End wall of a generator's breaker box, at the end away from the engine. Depths count from the box's front, heights from the cross member under it, side distances from this wall's outer face.

- Cross member: flat top, from 12 mm inside to 40 mm outside. M8 bolts 20 outside, depths 43 and 138.
- Front cover, 2 mm thick: M6 bolts 14 inside, heights 57, 331 and 654.
- Steel back wall: rear face at depth 163, heights 15 to 934.
- A 4 mm plastic hood covers the wall above 678. A recess in it, for a door latch, reaches down to 729 and back to depth 72. Its outside slopes from depth 70, height 902, to depth 126, height 952.
- Load: half of a 30 kg box, and about 60 N by hand at the breaker, 548 high.
- Damp air, 480 V inside.
- 1,000 a year.

This wall carries the box on its cross member, holds the cover and closes the side. All three come from one 2 mm DC01 sheet, laser cut and bent on the brake, then welded to the back wall and powder coated.

The foot turns outward, so its bolts are reached from outside the box. It ends 38 mm out, still on the flat top. Two bolts 95 mm apart resist tipping: a pull of 60 N at the breaker gives 60 × 548 / 95 = 346 N, or 173 N a bolt with both ends of the box sharing it.

In front, a flange of 26 mm turns inward behind the cover. Pressed-in M6 nuts in its three 8.7 mm holes let the cover be bolted from the front alone.

The upper edge follows the hood. It steps back to depth 85 above 720 mm, since a straight wall would run into the latch's recess. From 885 mm it slants back under the hood's slope, up to 934 mm.

CAD program (build123d, mm):

```python
"""Breaker box rear end.

X runs along the box from its middle, toward the engine: this wall's outer face is at x = -438.
Y is the depth from the box's front, Z the height above the cross member.
"""

from dataclasses import dataclass
from build123d import *

LEFT, RIGHT = -1, 1
SIDES = (LEFT, RIGHT)
SKID_H = 175
CROSS_Y = (185, 1190)
CROSS_H = 170
CROSS_T = 4
WIDTH = 1016
HALF = WIDTH / 2
T, R = 2, 2  # sheet and inside bend radius
SET = T + R
BOX_BACK, BOX_Y, BOX_L = 285, 673, 876
BOX_DEPTH, CONTROL_DEPTH = 163, 145  # the control box stands back from the latch's cam
DEPTH = {RIGHT: BOX_DEPTH, LEFT: CONTROL_DEPTH}
HOOD = [(126, 952), (70, 902), (1, 728), (0, 678)]  # its creases from the top down, then its rim
COVER_Z = (15, 720)
BOX_SHOULDER = 934
X, Y, Z = Vector(1, 0, 0), Vector(0, 1, 0), Vector(0, 0, 1)
WAY = {"x": X, "y": Y, "z": Z}
CUT = Mode.SUBTRACT


def row_of(count, pitch, middle=0):
    return [middle + pitch * (k - (count - 1) / 2) for k in range(count)]


def spot(at, *point):
    """A point of the frame at, in the product's frame."""
    return (at * Pos(*point)).position


def heading(at, way):
    return spot(at, *way) - at.position


def facing(point, way):
    return Plane(origin=point, z_dir=way).location


def outline(points):
    """Sketch of a closed outline; a third number rounds that corner."""
    with BuildSketch() as sketch:
        Polygon(*[p[:2] for p in points], align=None)
        for p in points:
            if len(p) > 2 and p[2]:
                fillet(sketch.vertices().sort_by_distance((*p[:2], 0))[0], p[2])
    return sketch.sketch


def prism(axis, start, end, section, mode=Mode.ADD, at=(Location(),)):
    """Extrudes a section, or a pattern of it, along an axis. Its coordinates are y, z for x; x, z for y; x, y for z."""
    plane = {"x": Plane.YZ.offset(start), "y": Plane.XZ.offset(-start), "z": Plane.XY.offset(start)}[axis]
    sketch = outline(section) if isinstance(section, list) else section
    places = [place if isinstance(place, Location) else Pos(*place) for place in at]
    extrude([plane.location * place * face for place in places for face in sketch.faces()], amount=end - start, dir=WAY[axis], mode=mode)


def turned(profile, origin=(0, 0, 0), way=Z, mode=Mode.ADD):
    """Revolves a profile of (radius, length) about an axis."""
    revolve(facing(origin, way) * (Plane.XZ * outline(profile)), Axis(origin, way), mode=mode)


def folded(path, t=T, r=R):
    """Section of a bent sheet. The path follows one face, the metal lies to its left; a third number is that bend's inside radius."""
    ways = [(Vector(*b[:2]) - Vector(*a[:2])).normalized() for a, b in zip(path, path[1:])]
    near, far = [], []
    for p, before, after in zip(path, ways[:1] + ways, ways + ways[-1:]):
        shift = Z.cross(before + after) * (t / (1 + before.dot(after)))
        inside, turn = p[2] if len(p) > 2 else r, before.cross(after).Z
        radii = (0, 0) if abs(turn) < 1e-6 else (inside + t, inside) if turn > 0 else (inside, inside + t)
        near.append((p[0], p[1], radii[0]))
        far.append((p[0] + shift.X, p[1] + shift.Y, radii[1]))
    return near + far[::-1]


def wall(side, y, z=SKID_H, x=HALF):
    return Pos(side * x, y, z) * Rot(0, 0, 90 * side)


def box_at(side):
    return wall(side, BOX_Y, CROSS_H, BOX_BACK + DEPTH[side])


CLEARANCE = {3: 3.4, 4: 4.5, 5: 5.5, 6: 6.6, 8: 9, 10: 11, 12: 13.5}
RIVET_PLAY = 0.3  # as cut; the powder coat takes half of it
CLINCH = {4: (5.4, 7.9, 2), 5: (6.4, 8.7, 2), 6: (8.7, 11, 4)}  # shank, body, height


@dataclass
class Fix:
    """A pattern of like screws or rivets, given in the frame at: the points under their heads, the way the heads face,
    the thickness that they clamp, and the depth of the thread, or of the sheet that carries their clinch nuts."""
    screw: str
    at: Location
    points: list
    way: Vector
    grip: float
    into: float = 0
    nut: str = ""

    def __post_init__(self):
        self.d, self.length = map(int, self.screw.split()[-1].lstrip("M").split("x"))
        self.places = [self.at * facing(p, self.way) for p in self.points]
        self.out = heading(self.at, self.way)


def drill(at, *fixes):
    """The holes of these fastenings, in a piece that stands at at."""
    bores = []
    for fix in fixes:
        steps = [(fix.d + RIVET_PLAY if "Rivet" in fix.screw else CLEARANCE[fix.d], 0, fix.grip)]
        if fix.into:
            steps.append((CLINCH[fix.d][0] if fix.nut == "Clinch nut" else fix.d, fix.grip, fix.grip + fix.into))
        with BuildPart() as bore:
            turned([(0, 0), *[(d / 2, -z) for d, *span in steps for z in span], (0, -fix.grip - fix.into)])
        bores += [at.inverse() * place * bore.solid() for place in fix.places]
    add(bores, mode=CUT)


def seam(at, points, way, grip=T, into=T):
    """M6 bolts into clinch nuts."""
    return Fix("Bolt M6x16" if grip + into > 5 else "Bolt M6x12", at, points, way, grip, into, "Clinch nut")


def by_side(fix):
    return {side: fix(side) for side in SIDES}


HERE = Location()
BOX_FEET = by_side(lambda s: Fix("Bolt M8x20", HERE, [(s * x, y, CROSS_H + T) for x in (310, 405) for y in (CROSS_Y[0] + 30, CROSS_Y[1] - 30)], Z, T + CROSS_T, nut="Lock nut"))
COVER_BOLTS = {side: seam(box_at(side), [(x, 0, z) for x in row_of(2, BOX_L - 28) for z in heights], -Y) for side, heights in ((RIGHT, (57, 331, 654)), (LEFT, (670, 910)))}
BREAKER_END = [(BOX_DEPTH, BOX_SHOULDER), (135, BOX_SHOULDER, 10), (85, 885, 10), (85, COVER_Z[1], 10), (14, COVER_Z[1], SET), (T + SET, HOOD[-1][1])]  # inside the hood, round its recess
side = RIGHT
way = -1
top = BREAKER_END
cover = HOOD[-1][1]

end, half = side * way, BOX_L / 2
reach = abs((CROSS_Y[1] - 12 if way > 0 else CROSS_Y[0] + 12) - BOX_Y)
with BuildPart() as p:
    prism("x", end * (half - T), end * half, [(T + SET, SET), (DEPTH[side], SET), *top])
    prism("z", 15, cover - 4, folded([(end * (half - 26), T), (end * half, T), (end * half, 15)][::end]))
    prism("y", 10, DEPTH[side], folded([(end * (half - T), 15), (end * (half - T), 0), (end * reach, 0)][::end]))
    drill(box_at(side), BOX_FEET[side], COVER_BOLTS[side])

result = p.part
```
